The forearm of our robot has a service window through which fitters lay on two toothed belts and gauge their tension. It needs a lid.

The window is 30 × 90 mm, in a flat machined pad of 54 × 118 mm with 7 mm corners. Taking the window's centre as datum, the pad has four M4 threads at ±20 mm across and ±52 mm along, each 7.5 mm deep. The lid should stay within the pad's outline, because the casting falls away around it.

It carries no load beyond a knock from a hand or tool. It keeps fingers and splashes away from the belts, which run dry, and comes off whenever a belt is checked. The arm is painted white and the lid is in plain view. Yearly need: 1,500.

With no load to carry, a flat plate is enough. It is laser cut from 2 mm 5052 aluminium, which stays flat between screws 40 and 104 mm apart and does not rust where the coating gets scratched. White powder coat matches the arm.

The outline repeats the pad, 54 × 118 mm with 7 mm corners, so no edge stands out to catch a sleeve. That gives 12 mm of overlap at the window's sides and 14 mm at its ends. Four 4.5 mm holes lie over the threads, 7 mm from the long edges. An M4 × 8 screw leaves 6 mm in the casting, within its 7.5 mm of thread.

There is no gasket. The metal joint stops splashes, but tightness against a water jet would have to be tested.

The part in CadQuery (millimetres):

```python
"""Belt hatch."""

import cadquery as cq

CLEAR = {3: 3.4, 4: 4.5, 5: 5.5, 6: 6.6, 8: 9, 10: 11, 20: 22}
HATCH_SIZE = (54, 118)
HATCH_SCREWS = [(x, y) for x in (-20, 20) for y in (-52, 52)]
SHEET = 2

result = (
    cq.Workplane("XY")
    .box(*HATCH_SIZE, SHEET, centered=(True, True, False))
    .edges("|Z")
    .fillet(7)
    .faces(">Z")
    .workplane(origin=(0, 0, SHEET))
    .pushPoints(HATCH_SCREWS)
    .hole(CLEAR[4])
)
```
